Two wheels on each side of our robot share a rocker, which swings up to 15° each way on a fixed pin. You are designing that pin; we need 200 a year.

All distances are outward from the face of an aluminium block inside the body. The block is 44 mm thick with a 16 mm bore, and an M12 lock nut on a 2.5 mm washer sits behind it. At 11.5 mm the pin leaves the body through a 32 mm hole, where a rubber ring with a 28.8 mm bore seals on it. The rocker's two flanged bushes, 20 mm bore, span 52.5 to 98.5 mm. A cap 34 mm across, held by an M6 screw, keeps the rocker on.

Worst load: 1.4 kN upward at the wheels' middle, 147 mm out. Salt water reaches the outer end. The nut is tightened before the rocker goes on.

At the block's face the load bends the pin with 1.4 kN × 147 mm = 206 N m. The 16 mm seat alone would see about 510 MPa, so a 30 mm collar is drawn against the block. The nut must pull with at least 206 / 0.015 = 14 kN to keep the collar from tipping about its edge.

The collar runs out to 52.3 mm and also fills the rubber seal. Beyond it a 20 mm journal carries the bushes. At its root the bending is 133 N m, or 170 MPa. That suits quenched and tempered 42CrMo4, turned in two chuckings. Nickel plating protects it from salt.

The journal ends at 98.7 mm, so the rocker has 0.2 mm of play at each end once the cap is on. An M6 thread, 14 mm deep, takes the cap's screw. Two flats on the collar, 27 mm across, lie outside the body and take a spanner while the nut is turned.

The part in build123d (millimetres):

```python
"""Pivot pin."""

import math
from build123d import *

LEAF_Y = 257
LEAF_W = 50
ARM_IN = LEAF_Y - LEAF_W / 2
ARM_OUT = LEAF_Y + LEAF_W / 2
PIN_D, PIN_SEAT_D, COLLAR_D, PIN_THREAD = 20, 16, 30, 12
PIN_FLATS, PIN_FLATS_Z = 27, (26, 42)  # for a 27 mm spanner
BUSH_FLANGE = 1.5
PIVOT_RECESS = 7
BLOCK_OUT = 178
END_PLAY = 0.2
COARSE = {3: 0.5, 4: 0.7, 5: 0.8, 6: 1, 8: 1.25, 12: 1.75}
BOTH = (-1, 1)
ORIGIN = Location()
CUT = Mode.SUBTRACT


def tan(degrees):
    return math.tan(math.radians(degrees))


def raised(places, height):
    return [at * Pos(0, 0, height) for at in places]


def slab(xs, ys, zs, mode=Mode.ADD):
    with Locations(tuple(sum(span) / 2 for span in (xs, ys, zs))):
        Box(*(abs(b - a) for a, b in (xs, ys, zs)), mode=mode)


def rod(d, z0, z1, places=(ORIGIN,), mode=Mode.ADD):
    if places:
        with Locations(*raised(places, (z0 + z1) / 2)):
            Cylinder(d / 2, abs(z1 - z0), mode=mode)


def holes(places, d, depth):
    """Plain holes that go in from the places' faces."""
    rod(d, -depth, 0, places, CUT)


def drilled(places, d, depth):
    """Blind holes that end in the drill's point."""
    with Locations(*places):
        add(turned([(0, 1), (d / 2, 1), (d / 2, -depth), (0, -depth - d / 2 / tan(59))]), mode=CUT)


def tap_drill(d):
    return round(d - COARSE[d] + 0.01, 1)


def tapped(places, d, depth):
    """Blind tapped holes, drilled three pitches deeper than the thread."""
    holes(places, d, depth)
    drilled(places, tap_drill(d), depth + 3 * COARSE[d])


def outline(points, frame=Plane.XY):
    """A polygon; a third number rounds that corner."""
    with BuildSketch() as sketch:
        Polygon(*(p[:2] for p in points), align=None)
        for x, y, *radius in points:
            if radius:
                fillet(sketch.vertices().sort_by_distance((x, y, 0))[0], radius[0])
    return frame * sketch.sketch


def turned(points):
    """An outline in radius and z, revolved."""
    with BuildPart() as part:
        revolve(outline(points, Plane.XZ), Axis.Z)
    return part.part


PIN_COLLAR = ARM_IN - BUSH_FLANGE - END_PLAY - BLOCK_OUT
PIN_END = ARM_OUT - PIVOT_RECESS + BUSH_FLANGE + END_PLAY - BLOCK_OUT
PIN_TAIL, PIN_THREAD_L = -62, 22


def pin_profile():
    """Radius and z of the pivot pin; z = 0 is the shoulder that bears on the block."""
    seat, journal, thread, collar = PIN_SEAT_D / 2 - 0.025, PIN_D / 2 - 0.025, PIN_THREAD / 2, COLLAR_D / 2
    step = PIN_TAIL + PIN_THREAD_L
    return [(thread - 1.2, PIN_TAIL), (thread, PIN_TAIL + 1.2), (thread, step + 3), (seat - 0.6, step + 3), (seat, step + 4), (seat, 0), (collar, 0),
            (collar, PIN_COLLAR), (journal, PIN_COLLAR), (journal, PIN_END - 1), (journal - 0.6, PIN_END)]


with BuildPart() as part:
    add(turned([(0, PIN_TAIL), *pin_profile(), (0, PIN_END)]))
    tapped([Pos(0, 0, PIN_END)], 6, 14)
    for way in BOTH:  # flats to hold it by while its nut is turned
        slab((way * PIN_FLATS / 2, way * COLLAR_D), (-COLLAR_D, COLLAR_D), PIN_FLATS_Z, CUT)

result = part.part
```
